Design the lower half of a turning generator drum. Heights are from its joint with the upper half, in mm.

- Upper half: bore 200, outside 220, eight M4 screws on a 210 circle; O-ring 197 × 2 at +4.
- Bearing: outer ring 80 × 23, from -21 to +2, pressed in from below; it carries the rotor's 24 kg.
- Bottom cover: meets the casing at -23, with O-ring 80 × 2 and six M5 screws on a 100 circle.
- Magnet disc: 192 across, bore 86, 5 thick, lying on the joint's level; eight M4 screws on a 98 circle, 7.5° off the rim's.
- Fixed core inside: radius 33, from +5 up; the stator on it reaches out to radius 43.5 from +8.8 up, and to 98.5 from +14 up.

A gust puts 18.1 kN sideways on the bearing, while the magnets run 1 mm from the stator. They also pull the halves together, so provide for parting them. It works outdoors and must shed the stator's heat. 1,500 a year.

What matters is stiffness, because the magnets have only 1 mm to move. A356 in a gravity die gives a light casting that conducts heat well, and the die gives me ribs for nothing. The web is 4 mm, backed by six ribs, 15 mm wide, which slope from the bearing boss out to radius 96. They also stir the air for cooling.

The bearing goes up against a shoulder with a 72 mm bore, which rests the rotor's weight on the outer ring only. Its seat is held to 79.965 to 79.986 mm, a press fit, because this ring turns. When both are 40 K warmer, the aluminium outgrows the steel ring by about 0.03 mm, which takes most or all of that grip, so the ring is also set in retaining compound.

A 199.95 mm spigot, 8 mm high, centres the upper half and carries the O-ring in a groove that squeezes it by a quarter. Inside it a 192.4 mm recess centres the magnet disc. The disc's screws land over the boss, since the web is too thin for their thread. Three M5 holes in the rim take jacking screws.

CAD program (CadQuery, mm):

```python
"""Lower casing, with its joint to the upper half at z = -18. Its shoulder rests the rotor's weight on the lower bearing."""

import math
import cadquery as cq

PITCH = {3: 0.5, 4: 0.7, 5: 0.8, 6: 1.0, 8: 1.25, 10: 1.5, 12: 1.75}  # ISO 261 coarse
CLEAR = {3: 3.4, 4: 4.5, 5: 5.5, 6: 6.6, 8: 9.0, 12: 13.5}  # ISO 273 medium
TAP_DRILL = {3: 2.5, 4: 3.3, 5: 4.2, 6: 5.0, 8: 6.8, 10: 8.5, 12: 10.2}
DRILL_POINT, RUN_OUT = 118, 1.6  # degrees; pitches drilled past a thread
CAST_DRAFT = 3
CAST_FILLET = 3
DRUM_D, DRUM_H, DRUM_BORE, DRUM_WALL = 220, 44, 200, 4
DRUM_TOP = DRUM_H / 2
ROOM_TOP = DRUM_TOP - DRUM_WALL
BOSS_D = 117
BOSS_BOTTOM = -41
LOWER_BOSS_D, BAND_TOP = 121, -33.5  # as cast, above a turned band for the lathe's jaws
RIBS = 6
RIB_W = 15
RIB_R = 96
BOSS_EDGE = 0.5
LOWER_RIB_H = -DRUM_TOP - BAND_TOP
RIM_PCD = 210
RIM_SCREWS = 8
RIM_M = 4
JACKS, JACK_M = 3, 5  # jacking holes
SPIGOT_H = 8
PILOT_PLAY = 0.05  # about the mean of H7/g6
GLAND_DEEP = 1.5
GLAND_W = 2.7
BEARING_D = 80
BEARING_W = 23
HOUSING_FIT = 0.02  # N6 on the outer rings, which turn; the standing inner rings are a slip fit
LOWER_BEARING_Z = -39
LOWER_STOP = LOWER_BEARING_Z + BEARING_W
SHOULDER_BORE, SHOULDER_D, SHOULDER_T = 72, 85, 3  # shoulders and cover touch the outer rings only
BOSS_PCD, COVER_M, COVER_TAP = 100, 5, 11.5
IRON_D = 192
IRON_PLAY = 0.4
IRON_PCD, IRON_SCREWS, IRON_ANGLE, IRON_M, IRON_TAP = 98, 8, 7.5, 4, 7.7


def drill_point(d, angle=DRILL_POINT):
    return d / 2 / math.tan(math.radians(angle / 2))


def drafted(height):
    return height * math.tan(math.radians(CAST_DRAFT))


def tapped(mouths, d, depth):
    """What tapped holes take away: the thread, plain at its major diameter, and the tap drill's run-out."""
    core, floor = TAP_DRILL[d], depth + RUN_OUT * PITCH[d]
    hole = (
        cq.Workplane("XZ")
        .polyline([(0, 1), (0, -floor - drill_point(core)), (core / 2, -floor), (core / 2, -depth), (d / 2, -depth), (d / 2, 1)])
        .close()
        .revolve(360, (0, 0, 0), (0, 1, 0))
    )
    return mouths.eachpoint(hole.val(), useLocalCoordinates=True)


def ribbed_boss(d, height):
    """The outside of a bearing boss, d across at its top, in a star of sloping ribs. It stands on z = 0, where its fillets run out in the web."""
    sunk = 0.1
    rib_l = RIB_R + 2 * CAST_FILLET
    star = (
        cq.Sketch()
        .circle(d / 2 + drafted(height))
        .parray(rib_l / 2, 0, 360, RIBS)
        .rect(rib_l, RIB_W)
        .reset()
        .clean()
        .vertices()
        .fillet(CAST_FILLET)
        .reset()
    )
    ribs = cq.Workplane("XY", origin=(0, 0, -sunk)).placeSketch(star).extrude(height + 1, taper=CAST_DRAFT)
    envelope = (
        cq.Workplane("XZ")
        .polyline([(BOSS_PCD / 2, 0), (RIB_R, 0), (d / 2 - BOSS_EDGE, height), (BOSS_PCD / 2, height)])
        .close()
        .revolve(360, (0, 0, 0), (0, 1, 0))
    )
    inside = DRUM_D / 2 - 1
    return (
        cq.Workplane("XY", origin=(0, 0, -sunk))
        .circle(DRUM_D / 2)
        .extrude(-DRUM_WALL)
        .union(ribs)
        .edges(cq.selectors.BoxSelector((-inside, -inside, -2 * sunk), (inside, inside, 0), boundingbox=True))
        .fillet(CAST_FILLET)
        .intersect(envelope)
    )


CASING_RING_Z = -ROOM_TOP + SPIGOT_H / 2

seat, recess, shoulder_top = (BEARING_D - HOUSING_FIT) / 2, (IRON_D + IRON_PLAY) / 2, LOWER_STOP + SHOULDER_T
rebate, star = BEARING_D / 2 + GLAND_W, ribbed_boss(LOWER_BOSS_D, LOWER_RIB_H)
spigot, spigot_top, groove = (DRUM_BORE - PILOT_PLAY) / 2, SPIGOT_H - ROOM_TOP, DRUM_BORE / 2 - GLAND_DEEP

part = (
    cq.Workplane("XZ")
    # bearing seat, cover rebate and boss
    .moveTo(seat, BOSS_BOTTOM + GLAND_DEEP + 0.3)
    .lineTo(seat + 0.3, BOSS_BOTTOM + GLAND_DEEP)
    .lineTo(rebate, BOSS_BOTTOM + GLAND_DEEP)
    .lineTo(rebate, BOSS_BOTTOM)
    .lineTo(BOSS_D / 2, BOSS_BOTTOM)
    .lineTo(BOSS_D / 2, -DRUM_TOP)
    # rim
    .lineTo(DRUM_D / 2 - 1, -DRUM_TOP)
    .tangentArcPoint((1, 1))
    .lineTo(DRUM_D / 2, -ROOM_TOP - 0.3)
    .lineTo(DRUM_D / 2 - 0.3, -ROOM_TOP)
    # spigot and its ring groove
    .lineTo(spigot, -ROOM_TOP)
    .lineTo(spigot, CASING_RING_Z - GLAND_W / 2)
    .lineTo(groove, CASING_RING_Z - GLAND_W / 2)
    .lineTo(groove, CASING_RING_Z + GLAND_W / 2)
    .lineTo(spigot, CASING_RING_Z + GLAND_W / 2)
    .lineTo(spigot, spigot_top - 0.5)
    .lineTo(spigot - 0.5, spigot_top)
    .lineTo(recess + 0.5, spigot_top)
    .lineTo(recess, spigot_top - 0.5)
    .lineTo(recess, -ROOM_TOP)
    # bearing shoulder
    .lineTo(SHOULDER_D / 2, -ROOM_TOP)
    .lineTo(SHOULDER_D / 2, shoulder_top)
    .lineTo(SHOULDER_BORE / 2, shoulder_top)
    .lineTo(SHOULDER_BORE / 2, LOWER_STOP)
    .lineTo(seat, LOWER_STOP)
    .close()
    .revolve(360, (0, 0, 0), (0, 1, 0))
)
part = part.union(star.rotate((0, 0, 0), (1, 0, 0), 180).translate((0, 0, -DRUM_TOP)))

web = cq.Workplane("XY", origin=(0, 0, -ROOM_TOP))
boss_face = cq.Workplane(cq.Plane(origin=(0, 0, BOSS_BOTTOM), xDir=(1, 0, 0), normal=(0, 0, -1)))

part = part.copyWorkplane(web).polarArray(RIM_PCD / 2, 0, 360, RIM_SCREWS).hole(CLEAR[RIM_M])
part = (
    part.cut(tapped(boss_face.polarArray(BOSS_PCD / 2, 0, 360, RIBS), COVER_M, COVER_TAP))
    .cut(tapped(web.polarArray(RIM_PCD / 2, 180 / RIM_SCREWS, 360, JACKS), JACK_M, DRUM_WALL))
    .cut(tapped(web.polarArray(IRON_PCD / 2, IRON_ANGLE, 360, IRON_SCREWS), IRON_M, IRON_TAP))
)

result = part
```
